- The fixed foot of a quadcopter's outrunner motor. It carries the wound stator and both shaft bearings.
- Datum: the mounting face, z 0, on the motor's axis.
- Below: a 3 mm deck with holes for M3 screws on a 19 mm square, entered from underneath.
- Stator: bore 13.54 mm, from z 11 to 25. Its coil links reach down to z 8.2.
- Bearings: two of 5 x 11 x 5 mm. The shaft needs the lower one's underside at z 3 and the upper one's top at z 26.
- Turning ring: 38 mm outside, lower edge at z 8.5.
- Flat lead sleeve: 9.2 mm wide, leaves sideways with its underside at z 3.5.
- Loads: 43 N of lift, arriving upward through the lower bearing, and 0.78 N m on the stator.
- Open to dry outdoor air; winding heat flows out through this piece.
- 12,000 a year.

Stator and bearings must share one axis, since the rotor's air gap depends on it. One turned piece gives that, and aluminium 6061-T6 also carries the winding's heat to the foot.

The bore has two bearing seats of 10.985 mm, a light press, with a 9.5 mm land between them. The lower bearing goes in from below and stops under the land at z 8, so lift pushes it home instead of out. The upper one stops on the land at z 21.

Outside, a 15 mm stem steps to a 13.5 mm spigot at z 11. The stator sits on that step and is bonded with 0.02 mm of room all round.

The foot is 34 mm across and 5 mm thick, which leaves 3.5 mm under the turning ring and enough depth for M3 threads. Four notches, 10 mm wide, are milled to save weight. One passes the lead sleeve, which would otherwise foul the foot.

The model, in build123d:

```python
"""Motor base."""

from build123d import *

LOW = (Align.CENTER, Align.CENTER, Align.MIN)
SIDES = (1, -1)
MOTOR_PITCH = 19  # four M3 holes on the 19 x 19 motor pattern
BASE_D, BASE_T, BASE_NOTCH_D, BASE_NOTCH_R = 34, 5, 10, 15
STEM_D, SPIGOT_D, STEM_BORE = 15, 13.5, 9.5
STATOR_Z = 11
BEARING_D = 11
BEARING_W = 5
BEARING_Z, BEARING_SEAT_D = (3, 21), BEARING_D - 0.015  # N7
STEM_TOP = BEARING_Z[1] + BEARING_W
MOTOR_SCREWS = [(a * MOTOR_PITCH / 2, b * MOTOR_PITCH / 2) for a in SIDES for b in SIDES]


def turned(points):
    """The half section of a round piece, from (radius, z) corners."""
    with BuildSketch(Plane.XZ) as section:
        Polygon(*points, align=None)
    return section.sketch


def base_profile():
    """Outside from the top down, then the bore from the bottom up."""
    seat, land = BEARING_SEAT_D / 2, STEM_BORE / 2
    outside = [(SPIGOT_D / 2 - 0.3, STEM_TOP), (SPIGOT_D / 2, STEM_TOP - 0.3), (SPIGOT_D / 2, STATOR_Z), (STEM_D / 2, STATOR_Z), (STEM_D / 2, BASE_T),
               (BASE_D / 2 - 0.8, BASE_T), (BASE_D / 2, BASE_T - 0.8), (BASE_D / 2, 0.3), (BASE_D / 2 - 0.3, 0)]
    bore = [(seat + 0.3, 0), (seat, 0.3), (seat, BEARING_Z[0] + BEARING_W), (land, BEARING_Z[0] + BEARING_W), (land, BEARING_Z[1]), (seat, BEARING_Z[1]),
            (seat, STEM_TOP - 0.3), (seat + 0.3, STEM_TOP)]
    return outside, bore


outside, bore = base_profile()
with BuildPart() as base:
    revolve(turned(outside + bore), Axis.Z)
    with BuildSketch():  # four notches lighten it, and one leads the wires out
        with PolarLocations(BASE_NOTCH_R + BASE_NOTCH_D / 2, 4):
            SlotCenterToCenter(BASE_NOTCH_D, BASE_NOTCH_D)
    extrude(amount=BASE_T, mode=Mode.SUBTRACT)
    with Locations(*MOTOR_SCREWS):
        Cylinder(1.5, BASE_T, align=LOW, mode=Mode.SUBTRACT)

result = base.part
```
